Two thin plastic shells, a front and a rear half, meet edge to edge to form a robot's skirt. On the left side, between 570 and 1,035 mm above the floor, the seam needs backing from inside, so that the edges stay flush when somebody leans on them. The strip is fixed in the rear half first; the front half is then slid over it from ahead.

Both walls are 2.8 mm thick; trimming takes 0.7 mm off their outside at the seam, which leaves edges of 2.1 mm. Outside half width at the seam, before that trim: 214 mm at 615 high, 170 at 785, 115 at 960, 103 at 1,020. The seam plane leans back 6 degrees. A further strip ends at 569 mm, and a steel plate inside the waist begins at 1,046 mm. Allow 0.1 mm for adhesive. One per robot, 200 a year, indoors.

Flush edges need a backing that fits both shells closely, and the surface here curves both round the body and up toward the waist. A flat or bent strip would touch only in places. Sintered PA12 follows the curve with no tool, which suits 200 a year, and it is tough enough to flex when the skirt is pressed.

The outer face lies 0.1 mm inside the shells, the room for adhesive. The strip laps 12 mm onto each half, so either side has a bond 12 mm wide along the whole seam, about 480 mm. It is 2 mm thick, thin enough to give slightly as the front half slides on.

It starts at 570 mm, leaving 1 mm to the next strip, and stops at 1,035 mm, 11 mm below the waist plate.

The model, in CadQuery:

```python
"""Seam strip upper left. Its origin lies at the seam, on the inside of the shells, 570 above the floor; z runs up along the strip's chord, y to the rear."""

import math
import cadquery as cq

SKIRT_WALL = 2.8
SKIRT = [(-10, 270, -268, 272), (110, 274, -272, 276), (275, 266, -262, 274), (445, 245, -236, 263), (615, 214, -192, 237),
         (785, 170, -130, 193), (880, 140, -84, 164), (960, 115, -43, 135), (1020, 103, -23, 122), (1086, 99, -17, 119)]
SKIRT_LEVELS = [SKIRT[0][0] + (SKIRT[-1][0] - SKIRT[0][0]) * k / 30 for k in range(31)]
SKIRT_FULL, SKIRT_PROW = (2.0, 2.7), 0.09  # how full a section is in front and behind (2 is an ellipse), and how far its front draws in
SEAM_Y, SEAM_LEAN, SKIRT_DRAFT = -84, 6, 2
SEAM = cq.Plane((0, SEAM_Y, 0), (-1, 0, 0), (0, math.cos(math.radians(SEAM_LEAN)), -math.sin(math.radians(SEAM_LEAN))))
GLUE = 0.1
LAP, LAP_T, SEAM_STRIPS = 12, 2, (106, 570, 1035)  # a strip backs each seam and laps so far onto either half; the skirt's run between these heights


def blend(rows, marks, s):
    """The row at s, on curves that pass through the given rows at their marks and never overshoot them."""
    steps = [b - a for a, b in zip(marks, marks[1:])]
    rates = [[(v - u) / h for u, v in zip(a, b)] for a, b, h in zip(rows, rows[1:], steps)]
    slopes = [rates[0], *([2 * p * q / (p + q) if p * q > 0 else 0 for p, q in zip(a, b)] for a, b in zip(rates, rates[1:])), rates[-1]]
    k = min(max(sum(mark <= s for mark in marks) - 1, 0), len(steps) - 1)
    t, h = (s - marks[k]) / steps[k], steps[k]
    return [(1 + 2 * t) * (1 - t) ** 2 * a + t * (1 - t) ** 2 * h * p + t * t * (3 - 2 * t) * b + t * t * (t - 1) * h * q
            for a, b, p, q in zip(rows[k], rows[k + 1], slopes[k], slopes[k + 1])]


def oval(turn, full):
    """A point of the unit oval of that fullness."""
    c, s = math.cos(turn), math.sin(turn)
    r = (abs(c) ** full + abs(s) ** full) ** (-1 / full)
    return r * c, r * s


def seam_y(z):
    return SEAM_Y + z * math.tan(math.radians(SEAM_LEAN))


def skirt_point(z, turn, side):
    """A point of the front (side -1) or rear (1) half; turn runs from the left seam (0) to the right one (pi)."""
    _, half, front, rear = blend(SKIRT, [r[0] for r in SKIRT], z)
    deep = abs((rear if side > 0 else front) - seam_y(z))
    c, s = oval(turn, SKIRT_FULL[side > 0])
    return cq.Vector((half - math.tan(math.radians(SKIRT_DRAFT)) * deep * s) * c * (1 - SKIRT_PROW * s * s * (side < 0)), seam_y(z) + side * deep * s, z)


def skirt_normal(z, turn, side):
    along = skirt_point(z, turn + 0.01, side) - skirt_point(z, turn - 0.01, side)
    up = skirt_point(z + 1, turn, side) - skirt_point(z - 1, turn, side)
    return along.cross(up).normalized() * side


def inside_skirt(z, degrees, side, depth=0):
    """The point that lies depth off the inside of that half, so many degrees round from the left seam."""
    turn = math.radians(degrees)
    normal = skirt_normal(z, turn, side)
    out = cq.Vector(normal.x, normal.y, 0)
    return skirt_point(z, turn, side) - out * ((SKIRT_WALL + depth) / out.dot(out))


def along_seam(low, high):
    """The place of a seam strip: z along its chord, y square to the seam."""
    start, end = (inside_skirt(z, 0, 1) for z in (low, high))
    return cq.Plane(start, SEAM.zDir.cross(end - start), end - start).location


def strip_section(z):
    """The strip's outline at that height, round the rear lap and back round the front one."""
    reach = {side: LAP / (inside_skirt(z, 1, side) - inside_skirt(z, 0, side)).Length for side in (1, -1)}

    def at(share, side, depth):
        return inside_skirt(z, share * reach[side], side, depth).toTuple()[:2]

    near, far = GLUE, GLUE + LAP_T
    return (
        cq.Workplane("XY", origin=(0, 0, z))
        .moveTo(*at(0, 1, near))
        .threePointArc(at(0.5, 1, near), at(1, 1, near))
        .lineTo(*at(1, 1, far))
        .threePointArc(at(0.5, 1, far), at(0, 1, far))
        .threePointArc(at(0.5, -1, far), at(1, -1, far))
        .lineTo(*at(1, -1, near))
        .threePointArc(at(0.5, -1, near), at(0, 1, near))
        .close()
        .val()
    )


def seam_strip(low, high):
    """It is bonded into the rear half; the front half then slides over it."""
    strip = cq.Workplane(obj=cq.Solid.makeLoft([strip_section(z) for z in SKIRT_LEVELS]))
    run = cq.Workplane("XY", origin=(0, -300, low)).box(300, 600, high - low, centered=False)
    return cq.Workplane(obj=strip.intersect(run).val().moved(along_seam(low, high).inverse))


result = seam_strip(*SEAM_STRIPS[1:])
```
